At each end of its stroke an air cylinder's piston needs a soft stop, which makes 8,000 a year. The stop is held in a round recess 25 mm across and 1.5 mm deep, with an undercut 26 mm across and 0.8 mm high at the floor, and must meet the flat piston face 1.5 mm above the recess's rim; at one end a 16 mm rod passes through, in a hole whose mouth in the recess floor is 17.1 mm wide. Each stroke brings 0.3 J with up to 804 N of air force behind it, in greasy air at 5 to 60 °C, and when the piston starts back, air must reach the area inside the stop.

The rod makes this a ring, and the same ring serves both ends. Urethane of 95 Shore A takes repeated blows and is stiff enough in a small space. At 8,000 a year it is injection moulded.

The ring is 18.5 mm inside, 25 mm outside and 3 mm thick, so half of it stands above the rim. With a mean area of 216 mm², its stiffness is about 50 MPa × 216 mm² / 3 mm = 3.6 kN/mm. Closing by 0.7 mm takes up about 0.9 J, which covers the 0.3 J and the air's 804 N × 0.7 mm. Half of the 1.5 mm is still left before metal meets.

A barb 0.4 mm proud snaps into the undercut. Three notches, 2 mm wide and 0.6 mm deep, let air through to the middle. The walls have 2° of draft, and the mould parts at the barb's edge.

The model, in build123d:

```python
"""Bumper. z = 0 lies on the floor of its seat."""

import math
from build123d import *

BUMPER_ID = 18.5
BUMPER_OD = 25
BUMPER_T = 3
BARB, BARB_T = 0.4, 0.7  # rim that snaps into the cover
NOTCHES, NOTCH_W, NOTCH_DEPTH = 3, 2, 0.6  # let the air past
BUMPER_DRAFT = 2

lean = math.tan(math.radians(BUMPER_DRAFT))
inner, outer = BUMPER_ID / 2, BUMPER_OD / 2
with BuildPart() as bumper:
    with BuildSketch(Plane.XZ):
        Polygon((inner, 0), (outer + BARB / 2, 0), (outer + BARB, BARB_T), (outer, BARB_T),
                (outer - lean * (BUMPER_T - BARB_T), BUMPER_T), (inner + lean * BUMPER_T, BUMPER_T), align=None)
    revolve(axis=Axis.Z)
    with BuildSketch(Plane.XY.offset(BUMPER_T)):
        with PolarLocations((inner + outer) / 2, NOTCHES):
            Rectangle(2 * (outer - inner), NOTCH_W)
    extrude(amount=-NOTCH_DEPTH, taper=BUMPER_DRAFT, mode=Mode.SUBTRACT)

result = bumper.part
```
